We need the top skin of an outdoor cabinet, to shed rain clear of the doors at front and rear. Heights are from the pad; distances are from the cabinet's centre.

- The body is 600 mm square and its top is at 1,047 mm. The joint there must sit behind a drip edge.
- Door faces are 325 mm out, lock heads 335 mm. The doors' tops are at 1,022 mm; they swing out under the roof and lift 10 mm to come off.
- Warm air leaves downward through a strip from 303 to 348 mm out, front and rear. The plate with these slots is at 1,047 mm and has a 10 mm upturned leg to join to the roof.
- Separate end plates close the two sides.

Keep within 800 mm square and 1,250 mm high. Nobody lifts the cabinet by its roof. 2,000 a year.

Two slopes split the water between front and rear, and one sheet with a ridge bend has no seam at the top to leak. The slope is 8.5°, which brings the ridge to 1,115 mm.

Front to rear the roof measures 715 mm. It covers the air strip with 8 mm to spare inside the skirt and drips 32.5 mm beyond the door faces. Across the sides it is 640 mm, a 20 mm overhang each way.

The 25 mm skirts hang to 1,037 mm. That is 10 mm below the body joint, so water drips off before it reaches the joint, and it leaves 15 mm above the doors for their 10 mm lift. Above the air plate there is enough flat skirt for its 10 mm leg.

It is 1.2 mm galvanised steel, laser cut and folded on the brake, skirts first and ridge last, then powder coated once the end plates are welded in.

CAD program (CadQuery, mm):

```python
"""Roof. Front to rear is along x; z = 0 is the skirts' lower edge, 1,037 mm above the pad."""

from math import cos, radians, tan
import cadquery as cq

T, R = 1.21, 1.5  # shell, 18 gauge
WIDTH = 600
ROOF_L, SKIRT, SLOPE = 715, 25, 8.5
ROOF_W = WIDTH + 40


def roof_line(inset):
    """Skirts and slopes, so far inside the roof's outer face."""
    x = ROOF_L / 2 - inset
    ridge = SKIRT + ROOF_L / 2 * tan(radians(SLOPE)) - inset / cos(radians(SLOPE))
    eave = ridge - x * tan(radians(SLOPE))
    return [(x, 0), (x, eave), (0, ridge), (-x, eave), (-x, 0)]


def roof_block(inset, radius):
    """Solid block under the roof line, rounded at the eaves and the ridge."""
    return (
        cq.Workplane("XZ")
        .polyline(roof_line(inset))
        .close()
        .extrude(ROOF_W / 2, both=True)
        .edges("|Y and (not <Z)")
        .fillet(radius)
    )


result = roof_block(0, R + T).cut(roof_block(T, R))
```
